- Holds a boom on the front of a lab cart; a cable tether hangs from the boom between sessions.
- Post: 40 × 40 slotted aluminium profile, upright. Two M8 slot nuts in the slot in its front face, 44 mm apart in height.
- Boom: 25 × 25 profile, rising forward at 35°. Its foot, on its centre line, is 14 mm ahead of the post's face, 16 mm below the middle of the two nuts. Two M6 bolts cross it sideways, 10 and 35 mm from the foot.
- The boom's near side runs 60 mm sideways from the slot's middle, toward the cart's centre. A panel there lies 16 mm behind the post's face.
- Load: 50 N hung about 360 mm ahead of the post. Indoors.
- We need 25 a year.

The boom bolts sideways and the post bolts from the front, so the two faces stand at right angles. That's a piece of equal angle: 80 × 80 × 8 mm in 6063, sawn 80 mm long and drilled. It needs no welding or bending, and anodised it matches the profile.

One leg lies on the post's face, with two 9 mm holes on the slot's line, 60 mm from the corner. The other points forward, and the boom lies flat against it. The 80 mm leg reaches from the boom's side across the full width of the post.

The boom's slope comes from the holes alone. They sit 22.2 mm ahead and 10.3 down, and 42.7 ahead and 4.1 up, which puts them 25 mm apart on a 35° line. No face has to be cut at an angle.

The load's moment is 50 N × 0.36 m = 18 N m. Across screws 44 mm apart that's about 410 N, which is little for M8.

The part in CadQuery (millimetres):

```python
"""Boom bracket. The origin is the angle's outer corner, on the post's face and level with the middle of the two slot nuts.
x points forward, y from the boom's side toward the post's slot, and z down."""

import math
import cadquery as cq

SIDES = (-1, 1)  # upper, lower screw hole
PROFILE = 40
BOOM_RISE = 35
BOOM_HOLES = (10, 35)
BRACKET_L, BRACKET_W, BRACKET_T, BRACKET_H, BRACKET_PITCH = 80, 80, 8, 80, 44
BRACKET_SEAT = BRACKET_W - PROFILE / 2  # from the angle's corner to the post's slot
BOOM_FOOT = (14, -16)  # ahead of the post and below the bracket's middle
CLEAR = {2.5: 2.9, 3: 3.4, 4: 4.5, 5: 5.5, 6: 6.6, 8: 9, 12: 13.5}


def turned(point, degrees):
    c, s = math.cos(math.radians(degrees)), math.sin(math.radians(degrees))
    return point[0] * c - point[1] * s, point[0] * s + point[1] * c


BOOM_BOLTS = [tuple(a + b for a, b in zip(BOOM_FOOT, turned((h, 0), BOOM_RISE))) for h in BOOM_HOLES]

bracket = (
    cq.Workplane("XY")
    .polyline(
        [
            (0, 0),
            (BRACKET_L, 0),
            (BRACKET_L, BRACKET_T),
            (BRACKET_T, BRACKET_T),
            (BRACKET_T, BRACKET_W),
            (0, BRACKET_W),
        ]
    )
    .close()
    .extrude(BRACKET_H / 2, both=True)
)
bracket = (
    bracket.copyWorkplane(cq.Workplane("XZ"))
    .pushPoints([(x, -z) for x, z in BOOM_BOLTS])
    .circle(CLEAR[6] / 2)
    .cutBlind(-BRACKET_T)
)
bracket = (
    bracket.copyWorkplane(cq.Workplane("YZ"))
    .pushPoints([(BRACKET_SEAT, s * BRACKET_PITCH / 2) for s in SIDES])
    .circle(CLEAR[8] / 2)
    .cutBlind(BRACKET_T)
)

result = bracket
```
